Between the drum and the rotor of a toy's spring motor sits a gear that steps the speed up, first six times and then five, and is thrown out of the second mesh whenever the cord is pulled. It turns on a greased 1.5 mm steel shaft, which slides sideways with it. Measured from the lower thrust face, the upper one is at 5.3 mm. The drum's gear has 48 involute teeth of module 0.5 and 20° pressure angle, shifted in by 0.25 mm to a tip radius of 12.25 mm; they stand from 0.7 to 2.5 mm, 14 mm away. The rotor's pinion has 8 pointed teeth to 2.45 mm radius, from 2.2 to 5 mm, 12.1 mm away. Above its gear the drum narrows to a 4.5 mm hub, which limits the idler there to 11.7 mm radius. It carries up to 7 N mm at about 470 rpm, in dry and damp rooms. Make 50,000 a year.

Both gears are one acetal moulding: a pinion of 8 teeth and a wheel of 40 that can't slip on each other. Acetal hardly swells in damp air, so the wheel keeps its clearance.

The pinion is involute, 2.65 mm in tip radius, and leaves 0.7 mm of wall between its tooth roots and the 1.65 mm bore. It is 2.75 mm long and covers the drum's teeth fully.

The wheel is thrown into mesh at every run. Flat-topped teeth could butt there, so its teeth are pointed like a clock's, 10.6 mm in radius and 1.8 mm wide. A 3 mm collar below and a 4.5 mm hub above keep the teeth off the thrust faces. The whole is 5 mm long, which leaves 0.3 mm of end float.

The part in CadQuery (millimetres):

```python
"""Idler. z = 0 lies 2.3 below the lower thrust face."""

from math import acos, cos, degrees, pi, radians, sin, tan
import cadquery as cq

BOSS_Z, PILLAR_Z = 7.6, 2.3  # faces of the bearings
RUN_PLAY = 0.15
END_PLAY = 0.15
LEAD_IN = 0.3
MODULE, PRESSURE_ANGLE, SHIFT = 0.5, 20, 0.5
WHEEL_TEETH = 40
PINION_TEETH = 8
PINION_ADDENDUM, PINION_DEDENDUM = 0.65, 0.45  # the pinion's tips are shortened, to keep a land
WHEEL_TOOTH = (9.4, 9.8, 10.6, 0.9, 0.7)
POINT_R = 0.06
HUB_D = 4.5
WHEEL_Z, WHEEL_W, COLLAR_D, COLLAR_H = 5.5, 1.8, 3, 0.3
SHAFT_D = 1.5


def polar(length, angle, start=(0, 0)):
    return (start[0] + length * cos(radians(angle)), start[1] + length * sin(radians(angle)))


FACE_Z = BOSS_Z - END_PLAY


def toothed_disc(tooth, teeth, root_r, z, width):
    """A disc with the tooth solid repeated around it."""
    ring = cq.Workplane("XY").polarArray(0, 0, 360, teeth).eachpoint(lambda loc: tooth.val().moved(loc))
    return cq.Workplane("XY").circle(root_r).extrude(width).union(ring).translate((0, 0, z))


def pinion(teeth, z, width):
    """Involute teeth, one on +x. The pinion is shifted out."""
    pitch_r, pressure = teeth * MODULE / 2, radians(PRESSURE_ANGLE)
    base_r = pitch_r * cos(pressure)
    tip_r, root_r = pitch_r + PINION_ADDENDUM, pitch_r - PINION_DEDENDUM
    thickness = MODULE * (pi / 2 + 2 * SHIFT * tan(pressure))

    def half_angle(r):
        roll = acos(min(base_r / r, 1))
        return degrees(thickness / (2 * pitch_r) + tan(pressure) - pressure - tan(roll) + roll)

    foot_r = max(base_r, root_r - MODULE / 10)
    radii = [foot_r + (tip_r - foot_r) * (k / 4) ** 1.5 for k in range(5)]
    left, right = ([polar(r, side * half_angle(r)) for r in radii] for side in (1, -1))
    tooth = (
        cq.Workplane("XY")
        .moveTo(*left[0])
        .spline(left[1:], includeCurrent=True)
        .threePointArc((tip_r, 0), right[-1])
        .spline(right[-2::-1], includeCurrent=True)
        .lineTo(*polar(root_r - MODULE / 2, -half_angle(foot_r)))
        .lineTo(*polar(root_r - MODULE / 2, half_angle(foot_r)))
        .close()
        .extrude(width)
    )
    return toothed_disc(tooth, teeth, root_r, z, width)


def clock_wheel(teeth, form, z, width):
    """Clock teeth, one on +x: straight flanks up to the shoulder, then two arcs that meet in a rounded point."""
    root_r, shoulder_r, point_r, root_t, shoulder_t = form
    # each arc leaves the shoulder along x and heads for (point_r, 0)
    half_t = shoulder_t / 2
    arc_r = ((point_r - shoulder_r) ** 2 + half_t**2) / (2 * half_t)
    center = (shoulder_r, half_t - arc_r)
    # the rounding touches the arc this far round from the shoulder
    sweep = degrees(acos((arc_r - half_t) / (arc_r - POINT_R)))
    tip_x = polar(arc_r - POINT_R, 90 - sweep, center)[0] + POINT_R
    mid_x, mid_y = polar(arc_r, 90 - sweep / 2, center)
    end_x, end_y = polar(arc_r, 90 - sweep, center)
    tooth = (
        cq.Workplane("XY")
        .moveTo(root_r - MODULE / 2, -root_t / 2)
        .lineTo(root_r, -root_t / 2)
        .lineTo(shoulder_r, -half_t)
        .threePointArc((mid_x, -mid_y), (end_x, -end_y))
        .threePointArc((tip_x, 0), (end_x, end_y))
        .threePointArc((mid_x, mid_y), (shoulder_r, half_t))
        .lineTo(root_r, root_t / 2)
        .lineTo(root_r - MODULE / 2, root_t / 2)
        .close()
        .extrude(width)
    )
    return toothed_disc(tooth, teeth, root_r, z, width)


start = PILLAR_Z + END_PLAY
collar = cq.Workplane("XY", origin=(0, 0, start)).circle(COLLAR_D / 2).extrude(COLLAR_H)
hub = cq.Workplane("XY", origin=(0, 0, WHEEL_Z + WHEEL_W)).circle(HUB_D / 2).extrude(FACE_Z - WHEEL_Z - WHEEL_W)
idler = (
    pinion(PINION_TEETH, start + COLLAR_H, WHEEL_Z - start - COLLAR_H)
    .union(clock_wheel(WHEEL_TEETH, WHEEL_TOOTH, WHEEL_Z, WHEEL_W))
    .union(collar)
    .union(hub)
)

# bore, with a lead-in at both mouths
bore = cq.Workplane("XY", origin=(0, 0, start)).circle((SHAFT_D + RUN_PLAY) / 2).extrude(FACE_Z - start)
idler = idler.cut(bore)
idler = idler.faces("<Z or >Z").edges(cq.selectors.RadiusNthSelector(0)).chamfer(LEAD_IN)

result = idler
```
